A charging post's front opening, 737 mm high, 213.9 mm wide at the bottom and 267 mm at the top, needs a flush door leaf that keeps out rain (IP54) and blows (IK10). Behind the post's outer face lie a gutter floor, 14.7 mm deep, and a sealing lip, 6.7 mm deep, which runs 20 mm inside the opening's edge and 46 mm inside it at the bottom; an 8 mm foam strip between lip and leaf wants 25 to 40% squeeze. The leaf tilts 30° about a line 1.5 mm below the opening and 7.5 mm deep, on a 150 mm wide steel tab fixed to it, whose front face is 7.5 mm deep at the lower edge. A lock barrel, 19 mm with flats 16 mm apart, sits centrally 700 mm up. A top-hat stiffener of 1 mm steel, 60 mm wide and 20 mm deep, is spot-welded up the middle of the leaf's back, from 62 to 670 mm up. Yearly need: 2,000.

Sheet of 1.5 mm puts the inner face 5.2 mm from the lip, and the foam is squeezed by 35%. This rests on the stiffener: the foam pushes back with about 0.3 N per mm of its length, and the tray alone would bow about 2 mm between tab and lock, which leaves only about 10% squeeze there. The leaf is DC01, laser cut, with four flanges folded to make a tray, then welded at the corners and coated.

The flanges are 12.5 mm deep. They stiffen the edges and reach into the gutter, 2.2 mm short of its floor, so water drips off inside it.

The gap is 3 mm at the sides and top but 4 mm at the bottom. As the leaf tilts, its lower edge dips, and at 30° about 0.7 mm is left; with 3 mm it would touch.

The lower flange has a notch 150.6 mm wide, open to its edge, in which the tab lies and is welded. Notches at the corners let the four flanges fold without clashing. The lock's hole is 19.5 mm with flats at 16.5; the coat takes about half of that play.

The model, in build123d:

```python
"""Door. A tray with four folded flanges, which reach into the frame's gutter."""

from math import atan, cos, degrees, radians, tan
from build123d import *

HEIGHT = 1275
FOOT_W, FOOT_D = 240, 200
TOP_W, TOP_D = 332, 270
SHEET = 1.5  # skin, door and brackets; every bend's inner radius is one thickness
FLARE = degrees(atan((TOP_W - FOOT_W) / 2 / HEIGHT))
LEAN = degrees(atan((TOP_D - FOOT_D) / HEIGHT))
TAPER = degrees(atan(tan(radians(FLARE)) * cos(radians(LEAN))))  # of the front face's edges, in that face
SILL, DOORWAY_H = 262.5, 737
STILE = 22.5  # from the body's edge to the doorway
DOOR_GAP = 3
DOOR_RAISED = 1  # more gap at the sill, where the door's edge dips as it tilts
DOOR_DEPTH = 12.5
CORNER_REACH = 1.3  # the door's flanges run on past their bends and meet for the corner weld
LOCK_Y = 700
LOCK_D = 19
LOCK_FLATS = 16
LOCK_HOLE_PLAY = 0.5  # the coat takes 0.24 of it
TAB_W = 150
PIVOT_Z = -7.5
TAB_NOTCH_W = TAB_W + 0.6  # open to the edge of the door's lower flange
DOWN = (Align.CENTER, Align.CENTER, Align.MAX)


def front_half(up):
    """Half the front face's width, so far up that face."""
    return FOOT_W / 2 + up * tan(radians(TAPER))


def doorway_corners(inset, raised=0):
    low, high = ((front_half(SILL + y) - STILE - inset / cos(radians(TAPER)), y) for y in (inset + raised, DOORWAY_H - inset))
    return [(-low[0], low[1]), low, high, (-high[0], high[1])]


def outline(corners, radius=0):
    with BuildSketch() as shape:
        Polygon(*corners, align=None)
        if radius:
            fillet(shape.vertices(), radius)
    return shape.sketch


flat = [Vector(p) for p in doorway_corners(DOOR_GAP + 2 * SHEET, DOOR_RAISED)]
with BuildPart() as door:
    extrude(outline(doorway_corners(DOOR_GAP, DOOR_RAISED)), -DOOR_DEPTH)
    fillet(door.edges().group_by(Axis.Z)[-1], 2 * SHEET)
    with BuildPart(mode=Mode.SUBTRACT) as room:
        extrude(Pos(0, 0, -SHEET) * outline(doorway_corners(DOOR_GAP + SHEET, DOOR_RAISED)), -DOOR_DEPTH)
        fillet(room.edges().group_by(Axis.Z)[-1], SHEET)
    for k, corner in enumerate(flat):  # corner notches, outside the gasket; they are welded and dressed for the look
        a, b = (corner - flat[k - 1]).normalized(), (corner - flat[(k + 1) % 4]).normalized()
        out_a, out_b = Vector(a.Y, -a.X), Vector(-b.Y, b.X)
        ends = [[corner + along * CORNER_REACH + out * d for d in (SHEET - 0.1, 2 * SHEET, 4 * SHEET)] for along, out in ((a, out_a), (b, out_b))]
        extrude(outline(ends[0] + ends[1][::-1]), 2 * DOOR_DEPTH, both=True, mode=Mode.SUBTRACT)
        extrude(outline([corner, *ends[0][1:], *ends[1][:0:-1]]), 2 * SHEET, both=True, mode=Mode.SUBTRACT)  # the bends end in a mitre
    with BuildSketch():  # cam lock cut-out, with two flats
        with Locations((0, LOCK_Y)):
            Circle((LOCK_D + LOCK_HOLE_PLAY) / 2)
            Rectangle(LOCK_FLATS + LOCK_HOLE_PLAY, 2 * LOCK_D, mode=Mode.INTERSECT)
    extrude(amount=-SHEET, mode=Mode.SUBTRACT)
    with Locations((0, DOOR_GAP + DOOR_RAISED, PIVOT_Z)):  # the tab lies in this notch, and is welded along it
        Box(TAB_NOTCH_W, 4 * SHEET, DOOR_DEPTH, align=DOWN, mode=Mode.SUBTRACT)

result = door.part
```
